Between the chamber and the lid of a laboratory centrifuge, a ring must keep spray in and cover the gap at the deck. Heights are from the deck's top, radii from the rotor's axis. The chamber's sheet edge, 1.2 mm thick and 240 mm in inside radius, ends 10 mm up; the deck's hole has 243 mm radius. The locked lid offers a flat face 16.3 mm up, with room out to 260 mm radius. Buckets pass at 223 mm radius, 22 mm below the deck. The lid's lock can spare only about 150 N for the whole ring, and users wipe it with 70% ethanol and must be able to pull it off. Make 1,500 a year.

With 150 N over more than 1.5 m of seal, a solid ring would be too stiff. The crown is therefore hollow and only 1.2 mm thick. It stands 18.3 mm high when free, so the locked lid presses it down by 2 mm. The closing force is still to be measured.

Silicone is soft, keeps its spring and stands ethanol. The ring is compression moulded. Its hollow opens downwards, but above the lip outside the groove it reaches about 3 mm further in than at its mouth, so the tool's core can't be drawn straight out. The blade that forms the groove must be a separate tool ring and be drawn first; the soft ring is then peeled off the core.

A groove 10 mm deep and 0.9 mm wide pinches the 1.2 mm sheet edge, which holds the ring without glue. Its inner flank hangs 16 mm below the deck inside the chamber, so spray runs back into the bowl. The outer wall stands on the deck at up to 257.5 mm radius and covers the gap at the deck's hole.

The model, in CadQuery:

```python
"""Gasket."""

import cadquery as cq

LINER_T = 2.7
LINER_TOP = 19
BOWL_R = 240
BOWL_T = 1.2
BOWL_RIM = 10
GASKET_H, CROWN_T = LINER_TOP - LINER_T + 2, 1.2


def outline(corners):
    """A polygon whose corners are (u, v) or (u, v, radius)."""
    points = [c[:2] for c in corners]
    shape = cq.Sketch().polygon([*points, points[0]])
    for u, v, radius in (c for c in corners if len(c) == 3):
        shape = shape.reset().vertices(cq.selectors.NearestToPointSelector((u, v, 0))).fillet(radius)
    return shape.reset()


GASKET_UNDER = [(BOWL_R - 5, -16), (BOWL_R + 0.1, -16), (BOWL_R + 0.1, BOWL_RIM), (BOWL_R + BOWL_T - 0.2, BOWL_RIM), (BOWL_R + BOWL_T - 0.2, 0),
                (BOWL_R + 4, 0), (BOWL_R + 4.3, 11.5), (BOWL_R + 0.5, 12, 0.5),
                (BOWL_R + 5.5, GASKET_H - CROWN_T, 8), (BOWL_R + 15.3, GASKET_H - CROWN_T, 5.3), (BOWL_R + 15.6, 0), (BOWL_R + 17.5, 0)]
GASKET_RIDGES = [(BOWL_R - 5 - proud, z + up) for z in (1, -5, -11) for proud, up in ((0, 1), (0.4, 0), (0, -1))]
corners = [*GASKET_UNDER, (BOWL_R + 16.5, GASKET_H, 6.5), (BOWL_R - 5, GASKET_H, 15), *GASKET_RIDGES]

result = cq.Workplane("XZ").placeSketch(outline(corners)).revolve(360, (0, 0, 0), (0, 1, 0))
```
